An oil seal of 90 × 110 × 12 mm closes the front of a robot's forearm, where a cast aluminium tube turns in its housing; the seal's lip needs a lasting track on that tube. The tube's seat is 82.04 mm across and 16 mm long, between the inner ring of a bearing at 0 and a 138 mm collar at 16 mm. The seal stands from 2 to 14 mm. The bearing's outer ring, 94 mm inside, must not be touched. The tube turns up to 280°/s, back and forth, with oil on one side and weld dust on the other. Yearly need: 1,000.

Dust held under a rubber lip would soon cut a groove in cast aluminium, so the track is a separate hard ring. I turn it from tube in 16MnCr5, case-harden it and plunge-grind the outside to 90 mm, which leaves no spiral marks to pump oil past the lip. The bore is ground after hardening too, as the heat can move so thin a ring by as much as its whole interference.

It is 16 mm long and fills the seat, so the lip always runs on ground steel. The wall is 4 mm. The 82 mm bore gives 0.04 mm of interference on the tube. That stresses the ring to at most 0.04 / 82 × 210,000 = 102 MPa. Warming the ring by 100 K opens it 0.09 mm, enough to slip it on, over a film of sealant that keeps oil from creeping out beneath it. In service the aluminium grows more than the steel, so the fit tightens as the arm warms. Chamfers of 0.8 mm on the ends help the seal over the edge.

CAD program (build123d, mm):

```python
"""Seal sleeve. z runs forward along the arm; the brief's 0, at the bearing's inner ring, is z = 174."""

from collections import namedtuple
from build123d import *

LEAD_IN = 0.5
SUBTRACT = Mode.SUBTRACT


def revolved(points):
    """A section of (diameter, z) points, revolved about z."""
    with BuildPart() as feature:
        revolve(Face(Wire.make_polygon([(d / 2, 0, z) for d, z in points])), Axis.Z)
    return feature.solid()


def spun(points, places=(Location(),), mode=Mode.ADD):
    add([place * revolved(points) for place in places], mode=mode)


def steps(z, *lengths):
    """(diameter, z) points of a stepped shaft or bore from z on; each length is (diameter, to z)."""
    points = []
    for d, to in lengths:
        points, z = points + [(d, z), (d, to)], to
    return points


Round = namedtuple("Round", "outside bore chamfer reliefs", defaults=((), LEAD_IN, ()))


def section(shape):
    """The closed section of a turned shape, with its square outer corners chamfered."""
    bore = list(shape.bore) or [(0, shape.outside[0][1]), (0, shape.outside[-1][1])]
    loop, points = [Vector(d / 2, z) for d, z in list(shape.outside) + bore[::-1]], []
    loop = [p for p, q in zip(loop, loop[1:] + loop[:1]) if (p - q).length > 1e-6]
    loop = [p for o, p, q in zip(loop[-1:] + loop, loop, loop[1:] + loop[:1]) if o.X or p.X or q.X]
    for before, here, after in zip(loop[-1:] + loop, loop, loop[1:] + loop[:1]):
        a, b = here - before, after - here
        size = min(shape.chamfer, a.length * 0.4, b.length * 0.4)
        broken = here.X > 0 and size > 0.1 and a.normalized().cross(b.normalized()).Z > 0.999
        points += [here - a.normalized() * size, here + b.normalized() * size] if broken else [here]
    return [(round(2 * p.X, 4), round(p.Y, 4)) for p in points]


def turned(shape):
    spun(section(shape))
    for d, z0, z1 in shape.reliefs:
        spun([(d, z0), (d + 10, z0), (d + 10, z1), (d, z1)], mode=SUBTRACT)


def bush(d, bore, z0, z1, chamfer=LEAD_IN):
    return Round(steps(z0, (d, z1)), steps(z0, (bore, z1)) if bore else (), chamfer)


SLIM_BEARING = (80, 100, 10)
NECK_END = 188
FRONT_BEARING_X = 164
TUBE_SEAL = (90, 110, 12)
TUBE_SHOULDER = FRONT_BEARING_X + SLIM_BEARING[2]
SLEEVE_BORE = 82
SEAL_SLEEVE = bush(TUBE_SEAL[0], SLEEVE_BORE, TUBE_SHOULDER, NECK_END + 2, 0.8)

with BuildPart() as sleeve:
    turned(SEAL_SLEEVE)

result = sleeve.part
```
